Background: a 550 N gas spring helps a truck's platform to fold. Its front eye needs a fixed point on a wall inside the chassis.

Datum: x back from the fork face, y to the right, z from the floor.

- Wall face at x 603, free from z 30 upward.
- Eye centre at (645, 75), y 80.5. It turns on a shoulder screw with a 12 long shoulder and an M6 thread, 11 long. The shoulder ends at y 86.5.
- The spring's Ø22 body starts 20 behind the eye centre and reaches y 91.5.
- The spring lies almost level and swings up by under 5° as the platform folds.
- The push is always toward the wall. At full fold the spring is at the end of its stroke and stops the platform. Its line then passes 16.7 from the platform's hinge, so 100 N by hand on the free edge, 400 from the hinge, pulls the eye away from the wall with 100 x 400 / 16.7 = 2400 N.
- 600 a year.

The spring pushes straight toward the wall, and pulls straight away from it only when it stops the folded platform, so a short lug standing out from the wall is enough. It is S355 plate, laser cut, drilled and tapped M6, and welded on edge.

The thread sets the thickness: 12 mm takes the screw's 11 without a nut behind.

The body sets the length. It starts at x 665 and overlaps the lug's plane, so the lug ends at x 659, 6 short of it. That still leaves 14 of plate beyond the screw's centre.

The root is 50 high and tapers to 24 at the rounded end. The eye sits beside the plate, 12 from its middle, so the push also bends the lug sideways. At the screw hole this is 550 x 12 / (24.5 x 12² / 6) = 11 MPa, and the root sees less. The pull of 2400 N gives 49 MPa at the hole, and 2400 / (24.5 x 12) = 8 MPa more in plain tension: 57 against the 355 at which S355 yields.

The model, in build123d:

```python
"""Strut lug, drawn flat: x is the truck's x, y is the height from the floor, and z runs to the left through the plate, from the truck's y 98.5 at z = 0 to the eye's side at y 86.5."""

import math
from build123d import *

SIDE_T = 8
BAY_REAR = 595
WALL_X = BAY_REAR + SIDE_T
HINGE_LUG_T = 12
STRUT_FOOT = (645, 75)
Z = Vector(0, 0, 1)
UPRIGHT = (Align.CENTER, Align.CENTER, Align.MIN)


def rounded_path(points, radii, closed):
    """Lines through the points, with an arc of its radius at each corner."""
    points, edges, spans = [Vector(p) for p in points], [], []
    for k, (p, r) in enumerate(zip(points, radii)):
        if not r:
            spans.append((p, None, p))
            continue
        u, v = (points[k - 1] - p).normalized(), (points[(k + 1) % len(points)] - p).normalized()
        half = math.acos(u.dot(v)) / 2
        spans.append((p + u * (r / math.tan(half)), p + (u + v).normalized() * (r / math.sin(half) - r), p + v * (r / math.tan(half))))
    for k, (start, middle, end) in enumerate(spans):
        if middle is not None:
            edges.append(Edge.make_three_point_arc(start, middle, end))
        if (closed or k + 1 < len(spans)) and (end - spans[(k + 1) % len(spans)][0]).length > 1e-6:
            edges.append(Edge.make_line(end, spans[(k + 1) % len(spans)][0]))
    return Wire(edges)


def anticlockwise(points):
    area = sum(a[0] * b[1] - a[1] * b[0] for a, b in zip(points, points[1:] + points[:1]))
    return points if area > 0 else points[::-1]


def sketch(points, z=0):
    """A face through corners (x, y) or (x, y, radius)."""
    points = anticlockwise(list(points))
    return Face(rounded_path([(*p[:2], z) for p in points], [p[2] if len(p) > 2 else 0 for p in points], True))


def at(point, way=Z):
    return Plane(point, z_dir=way).location


def post(d, length, *spots, way=Z, mode=Mode.ADD):
    with Locations(*(at(spot, way) for spot in spots)):
        Cylinder(d / 2, length, align=UPRIGHT, mode=mode)


def hole(d, depth, *spots, way=Z):
    post(d, depth, *spots, way=way, mode=Mode.SUBTRACT)


with BuildPart() as p:
    x, z = STRUT_FOOT
    extrude(sketch([(WALL_X, z - 25), (x + 14, z - 12, 10), (x + 14, z + 12, 10), (WALL_X, z + 25)]), HINGE_LUG_T)
    hole(6, HINGE_LUG_T, STRUT_FOOT)

result = p.part
```
